The nose of a toy robot hides a small laser module, 6.5 mm in diameter and 18 mm long, that shines straight ahead through a 5.6 mm lens. From the nose's seat in the plastic face, the face's domed surface is 1.8 mm (below) to 2.7 mm (above) ahead round a 13.9 mm recess, and behind the seat is a 2.4 mm wall with a 10.4 mm hole, open to a tool from behind. The nose should stand well out of the face, and children will pull it with 90 N, twist it with 0.34 N m and knock it against furniture; we make 50 robots a year.

A round part that gets pulled and knocked is quick to turn from bar. Aluminium 6061-T6 is light, and anodising finishes it.

The head is 13.5 mm in diameter and 12.6 mm long, so it stands 9.9 to 10.8 mm out of the face. Its flat shoulder rests on the seat and passes a knock into the wall. Behind it an M10 x 0.75 shank, 8 mm long, goes through the wall and takes a thin nut, which holds against a pull. The fine thread leaves metal round the laser: at the 8.9 mm relief the wall is still 1.15 mm, and 90 N over 28 mm² is 3.2 MPa. The twist rests on the nut's clamping and is to be tested.

A 5.6 mm bore, 12 mm deep, lets the beam out and sets the lens back from fingers. From the other end a 6.6 mm bore takes the module's front 8.6 mm, glued against the step. The tip has a 1.1 mm chamfer.

The model, in build123d:

```python
"""Nose barrel. The tip is z = 0. Its shoulder takes a knock into the face; the laser sits in the threaded shank."""

from build123d import *

NOSE_D = 13.5
NOSE_L = 12.6
NOSE_CHAMFER = 1.1
NOSE_BORE = 5.6
NOSE_DEPTH = 12
SHANK_D = 10
SHANK_L = 8
RELIEF_D = 8.9
RELIEF_L = 1.5
LASER_BORE = 6.6
EDGE_BREAK = 0.3

r, shank, relief, seat, end = NOSE_D / 2, SHANK_D / 2, RELIEF_D / 2, LASER_BORE / 2, -NOSE_L - SHANK_L
with BuildPart() as barrel:
    with BuildSketch(Plane.XZ):
        Polygon((NOSE_BORE / 2, 0), (NOSE_BORE / 2, -NOSE_DEPTH), (seat, -NOSE_DEPTH), (seat, end + EDGE_BREAK), (seat + EDGE_BREAK, end), (relief, end), (shank, end + shank - relief),
                (shank, -NOSE_L - RELIEF_L), (relief, -NOSE_L - RELIEF_L), (relief, -NOSE_L), (r, -NOSE_L), (r, -NOSE_CHAMFER), (r - NOSE_CHAMFER, 0), align=None)
    revolve(axis=Axis.Z)

result = barrel.part
```
